Two battery packs lie strapped on a drone's deck. The straps hold them down but let them creep lengthwise, so each end of each pack needs a stop.

A pack is 210 × 92 × 66 mm and weighs 2.6 kg. Between pack and stop goes a sponge pad, 20 mm high, 42 wide and 3 thick, standing on the deck; take its back as your datum face. No metal edge may touch the pack, since its cells are soft. The deck is 2 mm laminate, open to nuts from below, and is free for 25 mm behind the datum face and 45 mm along it. Allow for a knock of 5 g, which is 130 N on one stop. Rental crews change packs several times a day. Quantity: 800 a year.

A short piece of angle does this: one leg backs the pad, the other sits on the deck. Stock 6061-T6 angle of 15 × 15 × 1.5 mm needs only a saw cut, two drilled holes and a file round its edges.

I make it 36 mm long and 15 high, smaller than the pad on every free side, so the sponge stands between metal and cells once the pack is in place. While a pack is lowered in, the pad alone isn't enough: it covers only the front, and a pack that comes down more than 3 mm past the pad's face would land on a bare top edge, 1.5 mm thick. So the upright's top is rounded to 0.5 mm on all four sides, and I ask the pad's designer for a second piece of the same 3 mm sponge, 42 mm wide and 17 long, to be glued on behind the pad, over the top edge and down the back to the foot. The model still lacks this second piece, and without it the rounded top is still bare metal, so no stop goes into use until it's on. The upright's ends lie 3 mm inside both pieces, and the second one reaches 4.5 mm behind the face, clear of the screws' heads. The pad itself stays 20 mm high. The foot points away from the pack, where its screws can be reached with the pack in place. Two 3.4 mm holes for M3 sit 9 mm behind the face and 22 mm apart.

The worst knock would meet the top edge. There 130 N bends the foot at its screw holes: 130 × 14.25 mm over a section modulus of 11 mm³ gives about 170 MPa, against 276 at yield.

CAD program (CadQuery, mm):

```python
"""Pack stop."""

import cadquery as cq

M3_CLEAR = 3.4
STOP_LEG = 15
STOP_T = 1.5
STOP_L = 36
STOP_EDGE = 0.5  # round the upright's top, where a pack may come down on the sponge
STOP_HOLES = [(9, 11), (9, -11)]


stop = (
    cq.Workplane("XZ")
    .polyline([(0, 0), (STOP_LEG, 0), (STOP_LEG, STOP_T), (STOP_T, STOP_T), (STOP_T, STOP_LEG), (0, STOP_LEG)])
    .close()
    .extrude(STOP_L / 2, both=True)
    .faces(">Z")
    .edges()
    .fillet(STOP_EDGE)
)
holes = cq.Workplane("XY").pushPoints(STOP_HOLES).circle(M3_CLEAR / 2).extrude(STOP_T)

result = stop.cut(holes)
```
